- A hydrogen thermometer's dial stands on a cryopump's port. This part closes the port, carries the dial and lets the thermometer's capillary through. Datum: the port's sealing face and axis.
- Port: 46 mm across and 7 mm thick, 14 mm bore. Three tapped M4 holes on a 36 mm circle, one of them toward the pump's axis. An O-ring lies in the port's own groove, 21 mm outside.
- Dial: its socket is 19 mm outside and 12 mm inside, with the mouth 16 mm above the datum and the floor at 26 mm.
- Capillary: 1.6 mm, on the axis, its open end at 25 mm.
- Hydrogen fills socket and capillary. None may reach the vacuum, which is below 1e-6 Pa.
- Atmosphere pushes inward with 0.1 MPa × 346 mm² = 35 N; the dial weighs 0.2 kg. Up to 70 °C.
- 300 a year.

Hydrogen above, vacuum below: the barrier between them is a 4 mm web at the top of the stem. The capillary passes it in a 1.7 mm hole and is silver brazed there. It stands 1 mm proud, so filler can't run into its end.

Below the web the bore widens to 6 mm. A 1.7 mm hole through all 28 mm would be 16 diameters deep, and its narrow gap would trap gas on the vacuum side.

The flange is 46 mm across and 6 mm thick, so an M4 × 12 screw has 6 mm in the port's thread and doesn't come out below. Its three holes are 4.5 mm. A 13.8 mm spigot, 4 mm long, centres it in the port.

Above, the stem is 19 mm wide up to 16 mm, where it meets the dial's socket edge to edge for welding. An 11.8 mm nose enters the socket and leaves 2 mm above it for the gas. All this is round, so it is turned from 304 bar; only the bolt holes are drilled on the mill.

The part in OpenSCAD (millimetres):

```openscad
// Gauge stem.

$fn = 96;

CLEAR = 4.5;  // M4
BRAZE = 0.1;
WELD = 0.2;
PAD_D = 46;
PAD_BORE = 14;
PAD_PCD = 36;
LID_T = 6;
LID_SPIGOT = 4;
UNION_D = 19;
UNION_Z = 16;
STEM_H = 24;
STEM_SPIGOT = 12;
STEM_BORE = 6;
STEM_WEB = 4;
CAPILLARY_D = 1.6;

PAD_AT = [90, 210, 330];
eps = 0.01;

module disc(d, z0, z1) {
    translate([0, 0, z0])
        cylinder(d = d, h = z1 - z0);
}

// Disc with both rims chamfered
module bevelled_disc(d, z0, z1, size) {
    hull() {
        disc(d - 2 * size, z0, z1);
        disc(d, z0 + size, z1 - size);
    }
}

module port_lid() {
    difference() {
        union() {
            bevelled_disc(PAD_D, 0, LID_T, 0.5);
            disc(PAD_BORE - WELD, -LID_SPIGOT, eps);
        }
        for (a = PAD_AT)
            rotate([0, 0, a])
                translate([PAD_PCD / 2, 0, 0])
                    disc(CLEAR, -eps, LID_T + eps);
    }
}

difference() {
    union() {
        port_lid();
        disc(UNION_D, 0, UNION_Z);
        disc(STEM_SPIGOT - WELD, 0, STEM_H);
    }
    disc(CAPILLARY_D + BRAZE, 0, STEM_H + eps);
    disc(STEM_BORE, -LID_SPIGOT - eps, STEM_H - STEM_WEB);
}
```
